Four cables lie in a ring-shaped trough round a robot's swing axis. They run along its floor, turn up in a U and come back above. As the robot swings, the U rolls along and the upper run would sag onto the lower. A support for the upper run is wanted.

Heights are from the base's underside, radii from the axis, in mm:

- Cables: centres at radii 128, 139, 155 and 175, thickness 8 to 20. The upper run's centres lie at height 210, the lower run's at 46.
- Trough: inner wall at radius 114, outer wall at 192.
- The upper run's moving end hangs in a clamp that swings round with the robot, over the free sector too. It reaches down to height 196.
- The U needs 200° of the circle to itself; 160° are free.
- Three flat pads on the outer wall, at radius 190, in the middle of the free sector and 62° either side. Each has a countersunk 6.6 hole at height 174, entered from outside.
- The cables slide on it at each swing, two shifts a day.
- 300 a year.

A flat shelf between the two runs is enough, as the cables weigh little. It is a ring sector of 4 mm S235 sheet, from radius 118 to 181, so all four cable centres lie over it and it stays clear of both walls. It spans 144° of the free 160°.

Its top is at height 194, 2 below the moving clamp. The thickest cable hangs 6 above the shelf when taut and comes to rest on the shelf when it sags.

Three tabs, 24 wide, are folded down from the outer edge to meet the pads at radius 190. Folding them down keeps bends and screws away from the sliding cables. Each tab has an M6 thread at height 174, so the screws go in from outside the base and no nut has to be held in the narrow trough.

The part is laser-cut and bent, then powder-coated. The cables rub on its cut edges, most of all at the shelf's two ends, which they cross at each swing. Before the coat, the long edges are broken by 0.3 and the short ends brushed by hand, which is not drawn. For the shelf's two ends that alone is too little: on a sharp edge the coat is thin and soon wears through, and the steel then cuts into the cables. So the upper edge of both ends is rounded to R2 before the coat.

The part in FreeCAD (millimetres):

```python
"""Loop guide."""

import math
import FreeCAD as App
import Part
from FreeCAD import Vector

SHEET_T, SHEET_R = 4, 4
CLAMP_R = 160
GUIDE_HALF = 72
GUIDE_RADII = (118, 181)
GUIDE_TOP = 194
GUIDE_END_R = 2  # on the upper edge of the shelf's two ends, which the cables cross; rounded before the coat
GUIDE_TABS, TAB_R, TAB_W, TAB_DROP, TAB_SCREW_Z = (-62, 0, 62), 190, 24, 30, 174
TAB_TAP_D = 6


def fold(width, leg):
    """A flat strip, a square bend and its leg, which hangs down at TAB_R."""
    outer = SHEET_R + SHEET_T
    bend_x, bend_z = TAB_R - outer, GUIDE_TOP - outer

    def at(x, z):
        return Vector(x, -width / 2, z)

    def bend(r):
        middle = r * math.sqrt(0.5)
        return at(bend_x, bend_z + r), at(bend_x + middle, bend_z + middle), at(bend_x + r, bend_z)

    outer_bend, inner_bend = bend(outer), bend(SHEET_R)
    leg_end = GUIDE_TOP - leg
    upper = at(CLAMP_R, GUIDE_TOP)
    lower = at(CLAMP_R, GUIDE_TOP - SHEET_T)
    leg_outer = at(TAB_R, leg_end)
    leg_inner = at(TAB_R - SHEET_T, leg_end)
    side = Part.Wire([
        Part.makeLine(upper, outer_bend[0]),
        Part.Arc(*outer_bend).toShape(),
        Part.makeLine(outer_bend[2], leg_outer),
        Part.makeLine(leg_outer, leg_inner),
        Part.makeLine(leg_inner, inner_bend[2]),
        Part.Arc(*reversed(inner_bend)).toShape(),
        Part.makeLine(inner_bend[0], lower),
        Part.makeLine(lower, upper),
    ])
    return Part.Face(side).extrude(Vector(0, width, 0))


def guide_plan(z):
    """A sector of the base's trough."""
    inner, outer = [
        Part.makeCircle(r, Vector(0, 0, z), Vector(0, 0, 1), -GUIDE_HALF, GUIDE_HALF) for r in GUIDE_RADII
    ]
    start = Part.makeLine(inner.Vertexes[0].Point, outer.Vertexes[0].Point)
    end = Part.makeLine(inner.Vertexes[-1].Point, outer.Vertexes[-1].Point)
    return Part.Face(Part.Wire([inner, end, outer, start]))


def make_loop_guide():
    guide = guide_plan(GUIDE_TOP - SHEET_T).extrude(Vector(0, 0, SHEET_T))
    ends = [
        e for e in guide.Edges
        if isinstance(e.Curve, Part.Line) and abs(e.CenterOfMass.z - GUIDE_TOP) < 0.001
    ]
    guide = guide.makeFillet(GUIDE_END_R, ends)

    tab = fold(TAB_W, TAB_DROP)
    tap = Part.makeCylinder(TAB_TAP_D / 2, SHEET_T, Vector(TAB_R - SHEET_T, 0, TAB_SCREW_Z), Vector(1, 0, 0))
    tab = tab.cut(tap)
    tabs = [tab.rotated(Vector(0, 0, 0), Vector(0, 0, 1), turn) for turn in GUIDE_TABS]
    return guide.multiFuse(tabs).removeSplitter()


result = make_loop_guide()
Part.show(result)
```
